One soft tube or lead, 5 mm in diameter, crosses the frame of a laboratory sample changer. We need a small holder that keeps it down on the deck. Staff press it in and pull it out by hand, without tools.

The deck is flat and has one pilot hole, 2.6 mm wide and 7.8 mm deep. Take this hole as the datum. The tube lies on the deck parallel to y, with its axis at x = 14.5 mm. At x = 19 mm the deck starts to slope down. On the other side, toward −x and −y, the rim of a 300 mm dish passes 14.8 mm from the hole.

Expect light tugs on the tube, drops of condensate and wiping with 70% ethanol, all at room temperature. The yearly quantity is 3,000.

The tube has to snap in and out, so the clip needs a nose that yields and springs back. PA6 is tough enough for that, and injection moulding gives the hooked shape in one shot.

A flat base rises into a strap and ends in a nose over the tube. The deck closes the loop from below. The nose's tip is about 4.4 mm above the deck, so a 5 mm tube must be squeezed by 0.6 mm to pass. Behind the tip the room rises to about 5.4 mm, and the tube lies there unsqueezed.

Base and strap are both about 3 mm thick, so they cool evenly. As the tube's room is open below, the two mould halves part along the underside and no slide is needed.

One 2.9 × 9.5 mm screw goes through a 3.4 mm hole. The 3 mm base leaves 6.5 mm of it in the 7.8 mm pilot. The clip is 10 mm wide and ends at x = 18 mm, just before the slope.

The model, in build123d:

```python
"""Hose clip."""

from build123d import *

XY = Plane.XY
XZ = Plane.XZ
CUT = Mode.SUBTRACT
KEEP = Mode.INTERSECT
AXIS = [(0, 0)]


def outline(points, r=0, inset=0):
    with BuildSketch() as sketch:
        Polygon(*points, align=None)
        if inset:
            offset(amount=-inset, kind=Kind.INTERSECTION)
        if r:
            fillet(sketch.vertices(), r)
    return sketch.sketch


def rect(u0, u1, v0, v1, r=0):
    return outline([(u0, v0), (u1, v0), (u1, v1), (u0, v1)], r)


def discs(spots, d):
    with BuildSketch() as sketch:
        with Locations(*spots):
            Circle(d / 2)
    return sketch.sketch


def pad(plane, sketch, start, end, draft=0, mode=Mode.ADD):
    """Extrudes a sketch from start to end on the axis square to its plane; the sides lean in by draft."""
    axis, solids = Vector(*map(abs, plane.z_dir)), []
    way = axis * (end - start)
    for face in sketch.faces():
        solid = Solid.extrude(Pos(axis * start) * plane.location * face, way)
        sides = [f for f in solid.faces() if abs(f.normal_at().dot(axis)) < 0.5]
        solids.append(solid.draft(sides, Plane(axis * start, z_dir=way), draft) if draft else solid)
    return add(solids, mode=mode)


CLIP_UNDER = [(-11, 0), (9, 0), (13, 5.5), (19, 4.2)]

with BuildPart() as clip:
    pad(XY, rect(-10, 18, -5, 5, 1), 0, 9, 1)
    pad(XZ, outline([*CLIP_UNDER, (19, 7), (11.5, 8.5), (7.5, 3), (-11, 3)], 1), -6, 6, mode=KEEP)
    pad(XY, discs(AXIS, 3.4), 0, 3, mode=CUT)

result = clip.part
```
